- Job: house the payment terminal on the roof edge of a vending vehicle, outdoors in sun and rain.
- Datum: on the back of the terminal's face plate, 1 mm below the middle of its lower edge; X along the vehicle, Y inward, Z up, in mm.
- Terminal: face 320 x 196 with rounded corners, leaning 5 degrees outward at the top. Its body behind the face is 280 wide and 22 deep. Mass 1 kg; it is bonded in.
- Roof edge below: a white rounded corner of 66 radius, centred at Y = 84, Z = 1, with its top at Z = 67.
- A roof rail stands behind, its face at Y = 89.
- The terminal's lead goes down through the roof edge at X = 110, Y = 58.
- The pod may not need screws that show.
- 300 a year.

A terminal needs a box that is open in front and closed to rain everywhere else, so the pod is a cup drawn in one piece. Vacuum-formed ABS with a 3 mm wall suits 300 a year, needs only a simple form, and takes white paint.

- The mouth measures 322 x 198 mm, 1 mm more than the terminal's face on each side.
- The flanks taper by 4 degrees, so the cup comes off its form. Their edges are rounded at 9 mm.
- The underside is hollowed to the roof edge's 66 mm radius. That gives a broad seat for adhesive, with no screws in sight.
- The top runs back and then slopes down, so water leaves behind the screen. The back ends at Y = 86, 3 mm short of the rail.
- A 12 mm hole through the underside, straight above the one in the roof edge, lets the lead pass out of the rain.

CAD program (build123d, mm):

```python
"""Screen pod."""

from functools import cache
from math import cos, radians, sin, tan
from build123d import *

ADD, CUT, KEEP = Mode.ADD, Mode.SUBTRACT, Mode.INTERSECT
WALL = 3
SIDE_Y = 460
ROOF_Z = 1427
EDGE_R = 66
BLACK_Y = 396
SCREEN_W, SCREEN_H, SCREEN_LEAN, SCREEN_AT = 322, 198, 5, (-478, 1360)


def rad(angle):
    """Sine and cosine."""
    return sin(radians(angle)), cos(radians(angle))


def across(axis, at=0.0):
    """The plane square to an axis: sketches on it read (y, z), (x, z) or (x, y)."""
    return {"x": Plane.YZ.offset(at), "y": Plane.XZ.offset(-at), "z": Plane.XY.offset(at)}[axis]


def prism(sketch, axis, start, end, mode=ADD):
    """Extrudes a sketch along an axis."""
    way = Vector(*(float(axis == a) for a in "xyz"))
    extrude(across(axis, start) * sketch, amount=abs(end - start), dir=way * (1 if end > start else -1), mode=mode)


def discs(d, spots=((0, 0),)):
    with BuildSketch() as s:
        with Locations(*spots):
            Circle(d / 2)
    return s.sketch


def shape(*corners, r=0):
    """A polygon; a third number on a corner is its radius, r that of the others."""
    if sum(a[0] * b[1] - b[0] * a[1] for a, b in zip(corners, corners[1:] + corners[:1])) < 0:
        corners = corners[::-1]
    with BuildSketch() as s:
        Polygon(*[c[:2] for c in corners], align=None)
        for c in corners:
            if radius := (c[2] if len(c) > 2 else r):
                fillet(s.vertices().sort_by_distance((*c[:2], 0))[0], radius)
    return s.sketch


SCREEN_CABLE = (110, -420)


def drawn_in(corners, insets):
    """A clockwise polygon with each side moved inward by its own amount."""
    sides = []
    for a, b, inset in zip(corners, corners[1:] + corners[:1], insets):
        way = (Vector(*b[:2]) - Vector(*a[:2])).normalized()
        sides.append((Vector(*a[:2]) + Vector(way.Y, -way.X) * inset, way))
    meets = [p + u * ((q - p).cross(v).Z / u.cross(v).Z) for (p, u), (q, v) in zip(sides[-1:] + sides, sides)]
    return [(m.X, m.Y, *c[2:]) for m, c in zip(meets, corners)]


SCREEN_PLACE = Location((0, *SCREEN_AT), (SCREEN_LEAN, 0, 0))


def screen_pod_body(wall, past):
    """A cup whose mouth is y = 0 and whose underside lies on the roof edge.

    Its section is drawn upright from the vehicle's origin, then moved to the brief's datum and turned by 5 degrees: the part's y and z lean with the screen.
    """
    y, z = SCREEN_AT
    s, c = rad(SCREEN_LEAN)
    mouth = [(y - past * c - h * s, z - past * s + h * c) for h in (-past * 0.1, SCREEN_H + past * 0.1)]
    corners = [*mouth, (-438, z + SCREEN_H * c - 1, 24 - wall), (-BLACK_Y + 4, 1482, 30 - wall), (-BLACK_Y + 4, z + 16)]
    seat = discs(2 * (EDGE_R + wall), [(EDGE_R - SIDE_Y, ROOF_Z - EDGE_R)])
    with BuildSketch() as side:
        add(shape(*drawn_in(corners, (0, wall, wall, wall, wall))))
        add(seat, mode=CUT)
        fillet(side.vertices().sort_by_distance((-SIDE_Y, z, 0))[0], 11 - wall)
        fillet(side.vertices().sort_by_distance((-BLACK_Y, ROOF_Z, 0))[0], 11 - wall)
    upright = Rot(0, 0, -SCREEN_LEAN) * Pos(-y, -z) * side.sketch
    half = lambda depth: SCREEN_W / 2 - wall - depth * tan(radians(4))
    with BuildPart() as p:
        prism(upright, "x", -SCREEN_W, SCREEN_W)
        prism(shape((-half(-40), -40), (half(-40), -40), (half(150), 150), (-half(150), 150)), "z", -50, 300, KEEP)
        flanks = p.faces().sort_by(Axis.X)
        fillet([e for f in (flanks[0], flanks[-1]) for e in f.edges() if e.center().Y > 0.1 - past], 9 - wall)
    return p.part


@cache
def make_screen_pod():
    outer, inner = screen_pod_body(0, 0), screen_pod_body(WALL, 5)
    with BuildPart() as p:
        add(outer)
        add(inner, mode=CUT)
        with Locations(SCREEN_PLACE.inverse() * Pos(*SCREEN_CABLE, ROOF_Z - 5)):
            Cylinder(6, 30, mode=CUT)
    return p.part


result = make_screen_pod()
```
